An exoskeleton's shoe stands on a metal heel plate. Ahead of that plate a filler layer is needed between the shoe and a rubber outsole. Distances run forward from the ankle axis.

- Heel plate: 4 mm thick, 84 mm wide, ending at 24 mm. The outsole runs flat under both.
- Shoe: size 43, flat to 183 mm, then turned up by 14° over a 20 mm radius; its toe ends at 233 mm.
- The sole must bend with the foot at every step.
- A force pad, 76 × 80 mm with corners of R32, lies under the outsole, centred at 140 mm. Up to 800 N passes through to it.
- The pad's 2.5 mm lead comes up on the centreline through a slot in the outsole, 16 mm long and 5 mm wide, centred at 113 mm. It must run back to the heel plate's front edge and leave sideways there, unpinched.
- A second 2.5 mm lead, from a pad under the heel, comes up through the outsole at 27 mm and leaves sideways beside the first.
- Ten a year.

The layer has to match the heel plate's 4 mm, bend easily and still carry weight. Cork sheet does this and weighs little: 800 N over the pad's 5,200 mm² is 0.15 MPa.

It is cut 84 mm wide, like the heel plate, and the toe end is rounded to R41. The front is formed warm to the shoe's 14° upturn, so the glue needn't hold it bent.

The rear edge lies at 30 mm, 6 mm ahead of the heel plate. That gap is the cross channel through which both leads leave sideways; side by side they take 5 mm of it.

A slot 6 mm wide, cut right through the sheet, runs along the centreline from that gap to 124 mm, just past the point where the lead comes up. The lead lies in it below the shoe and takes no load. Where the slot meets the cross channel the corners are rounded to R8, so the lead turns without a kink.

The part in build123d (millimetres):

```python
"""Midsole. It bends with the shoe. X forward from the ankle, Y up from the shoe's sole."""

import math
from build123d import *

SOLE_T = 4
SOLE_B = 84
SOLE_CORNER = 41
SOLE_FRONT = -24
TOE_U, TOE_R, TOE_SPRING, TOE_L = -183, 20, 14, 44  # where, how round and by how many degrees the sole turns up
CHANNEL_B, LEAD_SLOT, BALL_LEAD = 6, (16, 5), -113  # the pads' leads rise through the outsole into channels of the midsole


def sind(angle):
    return math.sin(math.radians(angle))


def cosd(angle):
    return math.cos(math.radians(angle))


def turned(point, angle):
    """A point of a plane, turned about the origin."""
    return point[0] * cosd(angle) - point[1] * sind(angle), point[0] * sind(angle) + point[1] * cosd(angle)


def sole_path(start, depth, toe=TOE_L):
    """Forward from u = start to the toe, so deep under the shoe; u counts backward from the ankle, so it is negative here."""
    return (-start, -depth), 0, [start - TOE_U, (TOE_R + depth, TOE_SPRING), toe]


def walk(path):
    """Each step of a strip with the point and heading at which it begins, and last the end."""
    point, heading, steps = Vector(path[0]), path[1], path[2]
    for step in steps:
        yield point, heading, step
        if isinstance(step, tuple):
            radius, angle = step
            point, heading = point + Vector(turned((2 * radius * sind(abs(angle) / 2), 0), heading + angle / 2)), heading + angle
        else:
            point = point + Vector(turned((step, 0), heading))
    yield point, heading, None


def strip(path, thickness):
    """The edge of a bent strip, as a sketch."""
    stations = list(walk(path))
    with BuildSketch() as edge:
        with BuildLine():
            for off in (-thickness / 2, thickness / 2):
                for (a, heading, step), (b, after, _) in zip(stations, stations[1:]):
                    ends = a + Vector(turned((0, off), heading)), b + Vector(turned((0, off), after))
                    if isinstance(step, tuple):
                        TangentArc(*ends, tangent=turned((1, 0), heading))
                    else:
                        Line(*ends)
            for point, heading, _ in (stations[0], stations[-1]):
                Line(point + Vector(turned((0, -thickness / 2), heading)), point + Vector(turned((0, thickness / 2), heading)))
        make_face()
    return edge.sketch if edge.face().normal_at().Z > 0 else Sketch([-edge.face()])


def across(y):
    """The plane at this y that looks along +Y; its points are (x, -z)."""
    return Plane((0, y, 0), x_dir=(1, 0, 0), z_dir=(0, 1, 0))


MIDSOLE_PATH = sole_path(SOLE_FRONT - CHANNEL_B, SOLE_T / 2)


def sole_corners(layer, thickness):
    """The edges through a layer of the sole, in groups from heel to toe."""
    return layer.edges().filter_by(lambda e: abs(e.length - thickness) < 0.01).group_by(Axis.X)


start = MIDSOLE_PATH[0][0]
with BuildPart() as cork:
    extrude(strip(MIDSOLE_PATH, SOLE_T), SOLE_B / 2, both=True)
    fillet(sole_corners(cork, SOLE_T)[-1], SOLE_CORNER)
    with BuildSketch(across(0)):
        SlotCenterPoint((start, 0), (LEAD_SLOT[0] / 2 - BALL_LEAD, 0), CHANNEL_B)
    extrude(amount=-SOLE_T, mode=Mode.SUBTRACT)
    fillet(sole_corners(cork, SOLE_T)[0], 8)

result = cork.part
```
